Over a pair of cabinet doors, a strip has to close the front and hold the doors' upper pivots. Datum: the cabinet's front face, its middle, and the top of a steel deck whose edge is 75 mm behind that face. The deck has M5 threads at -300, 0 and 300 mm, 90 mm behind the face. The pivots are 5 mm pins, 371 mm to either side and 10 mm behind the face, and point down from 30.5 mm below the deck's top. Each door weighs about 3 kg, is 486 mm high and has its middle 175 mm from its pivot. The side walls leave 786 mm between them. Front and rear are alike, so 600 a year; the strip is in full view and must be earthed. At the front only, the 1.5 mm flange of another painted panel lies on the strip, under the same three screws.

The job is to hang a visible face in front of the deck and put two pivots under it. One strip of 1.5 mm DC01 does it with two bends, laser-cut and powder coated white.

- **Top flange:** 105 mm deep. It lies on the deck and runs 15 mm past the three screws. Their holes are 6.5 mm, so the strip can be lined up with the doors.
- **Face:** 32 mm high, between door and deck level.
- **Lower lip:** 20 mm deep, with the pivot pins pressed into 5 mm holes. It also stiffens the face.

At 782 mm long it leaves 2 mm at each wall. A door pulls its upper pivot sideways with only 30 N x 175 / 486 = 11 N, so thin sheet is enough.

The strip goes on last and traps the doors, which need no other fastening at the top. At the rear, a serrated washer under one screw cuts through the powder and earths the strip. At the front another painted panel lies under the screw heads and the shanks pass freely through their 6.5 mm holes, so nothing there cuts through the strip's own powder. A 6.3 mm earth tab is therefore welded under the top flange, 50 mm behind the face and ahead of the deck, and masked from the powder. It points down, so its wire is plugged on from below with the doors open. The wiring's designer is asked for that wire: 2.5 mm² copper, 0.7 m long, to the frame's front earth stud. The rear strip has the same tab and leaves it free, so that front and rear stay alike. Until that wire is fitted, the front strip is not earthed and misses that need; with the wire on, earthing there is still to be tested.

The model, in CadQuery:

```python
"""Header. x = 0 is the cabinet's middle, y = -700 its front face and z = 718.5 the deck's top; +Y points into the cabinet."""

import cadquery as cq

SIDES = (-1, 1)
SHEET = 1.5
HALF_D = 700
JAMB_X = 393
GAP = 2
PANEL_X = JAMB_X - GAP
HEADER_Z = 688
WAIST_Z = 720
DOOR_PIVOT = (PANEL_X - 20, 10 - HALF_D)
FRONT_SCREW_XS = (-300, 0, 300)
HEADER_SCREW_Y = 610
HEADER_TAB = (-100, -650)
EARTH_TAB = 11
TAB_SHEET = 0.8

header = (
    cq.Workplane("YZ", origin=(-PANEL_X, 0, 0))
    .polyline([
        (15 - HEADER_SCREW_Y, WAIST_Z),
        (-HALF_D, WAIST_Z),
        (-HALF_D, HEADER_Z),
        (20 - HALF_D, HEADER_Z),
        (20 - HALF_D, HEADER_Z + SHEET),
        (SHEET - HALF_D, HEADER_Z + SHEET),
        (SHEET - HALF_D, WAIST_Z - SHEET),
        (15 - HEADER_SCREW_Y, WAIST_Z - SHEET),
    ])
    .close()
    .extrude(2 * PANEL_X)
)
# bends with an inner radius of one thickness
header = (
    header.edges("|X")
    .filter(lambda e: abs(e.Center().y - (SHEET - HALF_D)) < 0.01)
    .fillet(SHEET)
)
header = header.edges("|X and <Y").fillet(2 * SHEET)

pivot_holes = (
    cq.Workplane("XY", origin=(0, 0, HEADER_Z))
    .pushPoints([(s * DOOR_PIVOT[0], DOOR_PIVOT[1]) for s in SIDES])
    .circle(5 / 2)
    .extrude(SHEET)
)
screw_holes = (
    cq.Workplane("XY", origin=(0, 0, WAIST_Z))
    .pushPoints([(x, -HEADER_SCREW_Y) for x in FRONT_SCREW_XS])
    .circle(6.5 / 2)
    .extrude(-SHEET)
)
header = header.cut(pivot_holes).cut(screw_holes)

(x, y), under = HEADER_TAB, WAIST_Z - SHEET  # a 6.3 mm earth tab, welded on and masked from the powder
tab = (
    cq.Workplane("YZ", origin=(x - 3.15, 0, 0))
    .polyline([
        (y + 9, under),
        (y - 0.4, under),
        (y - 0.4, under - EARTH_TAB),
        (y - 0.4 + TAB_SHEET, under - EARTH_TAB),
        (y - 0.4 + TAB_SHEET, under - TAB_SHEET),
        (y + 9, under - TAB_SHEET),
    ])
    .close()
    .extrude(6.3)
)
tab = tab.edges(
    cq.selectors.NearestToPointSelector((x, y - 0.4 + TAB_SHEET, under - TAB_SHEET))
).fillet(TAB_SHEET)
tab = tab.edges(
    cq.selectors.NearestToPointSelector((x, y - 0.4, under))
).fillet(2 * TAB_SHEET)

result = header.union(tab)
```
